Inside a servo motor, loose leads must be kept off a spinning brake armature, and the armature's dust off a live circuit board. The fixed brake body has a nose 55 mm across and 5 mm long in front of a 58 mm shoulder. Forward of that shoulder, the armature disc, 53 mm across, lies between 5.25 and 11.05 mm, its 32 mm hub runs on forward, and the board's face is at 14.4 mm. The brake's gap is gauged before this part is fitted, so it has to come on from the front over the finished rotor, 45.6 mm across. It must insulate and resist flame and a motor's heat. 4,000 a year.

A shallow cup that stops on the brake's shoulder does the job. Its front opening is 47 mm: wide enough to pass over the 45.6 mm rotor, and small enough to overlap the 53 mm armature by 3 mm all round.

The cup is 13.6 mm deep. That leaves 0.8 mm to the board and, behind a 1.5 mm floor, about 1 mm to the armature. The side wall is near 1.4 mm, as it has to fit between the 55 mm nose and the 58 mm shoulder line.

The rim's bore is 55.25 mm, so the cup slides over the nose with room for adhesive and needs no clips or screws in a crowded space.

PA6-GF30 of a V0 grade insulates, stands the heat and resists flame. Both sides taper slightly, except for the 5 mm of bore that fits over the nose, which is straight but short enough to come off the core. There is no undercut, so a simple two-part mould with its parting at the rim makes it.

The part in CadQuery (millimetres):

```python
"""Brake guard. A cup over the armature: it keeps the leads off it, and its dust off the winding board. Its rim stops on the brake's shoulder at z = 0, and forward is toward -z."""

from math import radians, tan
import cadquery as cq

CORE_DRAFT = 3
BRAKE_D = 58
BRAKE_NOSE_D = 55
BRAKE_NOSE_L = 5
GUARD_L, GUARD_WALL, GUARD_BORE, GUARD_PLAY = 13.6, 1.5, 47, 0.25


def slope(length, angle=CORE_DRAFT):
    """What a drafted diameter changes by over a length."""
    return 2 * length * tan(radians(angle))


GUARD_SEAT_D = BRAKE_NOSE_D + GUARD_PLAY

floor = GUARD_WALL - GUARD_L
guard = (
    cq.Workplane("XZ")
    .polyline([
        ((BRAKE_D - slope(GUARD_L, 0.7)) / 2, -GUARD_L),
        (BRAKE_D / 2, 0),
        (GUARD_SEAT_D / 2, 0),
        (GUARD_SEAT_D / 2, -BRAKE_NOSE_L),
        ((GUARD_SEAT_D - slope(-floor - BRAKE_NOSE_L, 1.2)) / 2, floor),
        (GUARD_BORE / 2, floor),
        ((GUARD_BORE + slope(GUARD_WALL)) / 2, -GUARD_L),
    ])
    .close()
    .revolve(360, (0, 0, 0), (0, 1, 0))
)
guard = guard.faces("<Z").edges(cq.selectors.RadiusNthSelector(-1)).fillet(1.5)
guard = guard.faces("|Z").faces("<Z[1]").edges(cq.selectors.RadiusNthSelector(-1)).fillet(0.5)
guard = guard.faces(">Z").edges(cq.selectors.RadiusNthSelector(0)).chamfer(0.4)

result = guard
```
